This part cushions heel strike in a prosthetic foot for a 125 kg wearer. The datum is the point midway between two M6 bolts, on the underside of the foot's main leaf. That face slopes 30° down towards the toes.

- Fasten flat against this face; the bolts stand 11.5 mm to each side.
- A clamp plate below reaches 8 mm ahead of the bolts and needs a flat face.
- Rest on a level rubber cushion, 30 × 36 mm, whose top is 54.5 mm below the datum and whose centre is 24.8 mm behind it.
- Reach under a retaining lip whose edge is 45.8 mm behind the datum and whose underside is 48.7 mm below it; a 0.8 mm sock lies between.
- Let the 10 mm bolt heads and their key pass from below, square to the sloping face.
- Carry 1,472 N at every step, centred on the cushion or up to 7 mm further back.
- Withstand damp inside a shoe.
- 300 a year.

The load sits well behind and below the bolts, so a C-shaped leaf gives the longest spring in the space. It is laser-cut from 5 mm 42CrMo4 and bent through 150° on a 22 mm inside radius, which leaves the lower leg level on its cushion. The bend starts 8.3 mm ahead of the bolts, just clear of the clamp plate.

From the cushion's centre to the crown of the bend the lever is 43 mm. At 36 mm wide the stress is 6 × 1,472 × 43 / (36 × 5²) = 422 MPa, and 491 MPa with the load 7 mm further back. Steel tempered to about 46 HRC stands roughly 527 MPa of repeated load, and shot-peening adds margin.

Two 17 × 11 mm slots in the lower leg pass the bolt heads. The leg widens to a 41 mm round end, which keeps 2.9 mm of steel outside each slot. A zinc-flake coating resists the damp. The spring must not be pickled or electroplated: at this hardness the hydrogen can crack it.

CAD program (CadQuery, mm):

```python
"""Heel spring. Its upper leg is drawn level, with its underside on z = 0, and ends at x = 0, where it turns down and back. The brief's datum is at (-8.3, 0, 5)."""

import math
import cadquery as cq

CLEAR = {3: 3.4, 4: 4.3, 5: 5.5, 6: 6.6, 8: 8.4}
DOME_D = 36
SOLE_T = 3.5
SOCK_T = 0.8
KEEL_Z = 78
KEEL_SLOPE = 30
KEEL_T = 7.7
HEEL_T, HEEL_W, HEEL_R, HEEL_TIP, HEEL_SLOT = 5, 36, 22, -58, (17, 11)  # a C under the foot's main leaf (KEEL); the M6 bolts go in through two slots in its lower leg
HEEL_END_D = 41  # the lower leg widens to a round end, which leaves a web beside each slot
HEEL_CUSHION = (30, 36, 15)
BLOCK_D = DOME_D
BLOCK_BOLTS = (-5, 11.5)
KEEL = cq.Location((0, 0, KEEL_Z)) * cq.Location((0, 0, 0), (0, 1, 0), KEEL_SLOPE) * cq.Location((0, 0, -KEEL_T))


def sin(degrees):
    return math.sin(math.radians(degrees))


def cos(degrees):
    return math.cos(math.radians(degrees))


def tan(degrees):
    return math.tan(math.radians(degrees))


KEEL_HOLES = [(BLOCK_BOLTS[0], side * BLOCK_BOLTS[1]) for side in (1, -1)]
HEEL_Z = SOLE_T + SOCK_T + HEEL_CUSHION[2]
HEEL_LAP = (KEEL.toTuple()[0][2] - (HEEL_R + HEEL_T) * (1 + cos(KEEL_SLOPE)) - HEEL_Z) / sin(KEEL_SLOPE)  # along the main leaf, to where the C begins
HEEL_RUN = (KEEL * cq.Location((HEEL_LAP, 0, -HEEL_R - HEEL_T))).toTuple()[0][0] - HEEL_TIP
HEEL_EDGE = [(0, HEEL_W / 2), (HEEL_RUN - HEEL_END_D / 2, HEEL_END_D / 2)]
HEEL_SLOT_AT = (HEEL_LAP - BLOCK_BOLTS[0]) / cos(KEEL_SLOPE) + (HEEL_R + HEEL_T / 2) * tan(KEEL_SLOPE)

upper_length = HEEL_LAP + BLOCK_D / 2
upper_leg = (
    cq.Workplane("XY")
    .box(upper_length, HEEL_W, HEEL_T, centered=(False, True, False))
    .translate((-upper_length, 0, 0))
    .edges("|Z and <X")
    .fillet(HEEL_W / 2 - 0.5)
)

turn = 180 - KEEL_SLOPE
bend = (
    cq.Workplane("YZ")
    .center(0, HEEL_T / 2)
    .rect(HEEL_W, HEEL_T)
    .revolve(turn, (0, -HEEL_R - HEEL_T / 2), (1, -HEEL_R - HEEL_T / 2))
)

# the place where the bend ends, with x along the lower leg
lower = cq.Plane(
    origin=(HEEL_R * sin(turn), 0, HEEL_R * (cos(turn) - 1)),
    xDir=(cos(turn), 0, -sin(turn)),
    normal=(sin(turn), 0, cos(turn)),
)
lower_leg = (
    cq.Workplane(lower)
    .polyline([(x, -y) for x, y in HEEL_EDGE] + HEEL_EDGE[::-1])
    .close()
    .extrude(HEEL_T)
)
round_end = cq.Workplane(lower).center(HEEL_EDGE[-1][0], 0).circle(HEEL_END_D / 2).extrude(HEEL_T)

holes = (
    cq.Workplane("XY")
    .pushPoints([(x - HEEL_LAP, y) for x, y in KEEL_HOLES])
    .circle(CLEAR[6] / 2)
    .extrude(HEEL_T)
)
slots = (
    cq.Workplane(lower)
    .pushPoints([(HEEL_SLOT_AT, y) for _, y in KEEL_HOLES])
    .slot2D(*HEEL_SLOT)
    .extrude(HEEL_T)
)

result = upper_leg.union(bend).union(lower_leg).union(round_end).cut(holes).cut(slots)
```
